- Hard stop for a ball-screw slide, one at each end of its travel; 80 a year.
- Datum: the screw's axis. The slide bed's floor lies 22 mm behind it.
- Bed: two M4 threads through an 8 mm floor, 35 mm right of the axis, 12 mm apart along the travel. The stop's face must lie 12 mm from their midpoint.
- What it stops: a nut housing, 68 mm wide, that reaches from 21 mm ahead of the axis to 20 mm behind it. The ball nut's flange sticks out of the housing's lower end and reaches 24 mm to the right.
- Neighbours to clear: guide blocks pass from 38 mm right outward, as deep as 2.7 mm behind the axis. A fixed rib begins 47 mm to the right.
- Force: the drive's coupling slips at 1,360 N of thrust, and the heater's weight adds 200 N at the lower end; approach speed is at most 0.5 mm/s.

The stop has to catch the housing beside the nut's flange, in the narrow space between flange and rib. A block 18 mm wide, centred on the bed's threads, spans 26 to 44 mm from the axis. That leaves 2 mm to the flange and 3 mm to the rib.

It is 18 mm deep, so its front lies 4 mm behind the axis and the guide blocks pass 1.3 mm in front. Both screw heads are sunk, in counterbores 5 mm deep, for the same reason.

It meets the housing over 8 × 16 mm: 1,560 / 128 = 12 MPa, which 6061-T6 bears easily. At this speed nothing softer is needed. The housing pushes 5 mm to the left of the screws' line, and this twist adds 1,560 × 5 / 12 = 650 N sideways on each screw to its 780 N along the travel. If friction held nothing, each M4 screw would carry √(780² + 650²) = 1,015 N and shear at 1,015 / 8.8 = 115 MPa. A2-70 screws, which yield in shear at about 260 MPa, bear that.

The thrust acts 10 mm above the floor and tries to tip the block. With 24 mm of length along the travel, the more heavily loaded screw is pulled with about 780 N. The block is milled all over and anodised.

The part in OpenSCAD (millimetres):

```openscad
// Stop block. The origin lies on the bed's floor, midway between its two threads:
// 35 right of the screw's axis and 22 behind it. x points right, y backward into the bed, z along the travel.

$fn = 96;

CLEAR = 4.5;
COUNTERBORE = 8;
STOP_W = 18;
STOP_H = 24;
STOP_PITCH = 12;
STOP_GRIP = 13;
eps = 0.01;

// A through hole along y, with its counterbore open at the low y side.
module counterbored(depth, sink) {
    rotate([-90, 0, 0]) {
        translate([0, 0, -eps])
            cylinder(d = CLEAR, h = depth + 2 * eps);
        translate([0, 0, -eps])
            cylinder(d = COUNTERBORE, h = sink + eps);
    }
}

module stop_block() {
    difference() {
        translate([-STOP_W / 2, -STOP_W, -STOP_H / 2])
            cube([STOP_W, STOP_W, STOP_H]);
        for (z = [-STOP_PITCH / 2, STOP_PITCH / 2])
            translate([0, -STOP_W, z])
                counterbored(STOP_W, STOP_W - STOP_GRIP);
    }
}

stop_block();
```
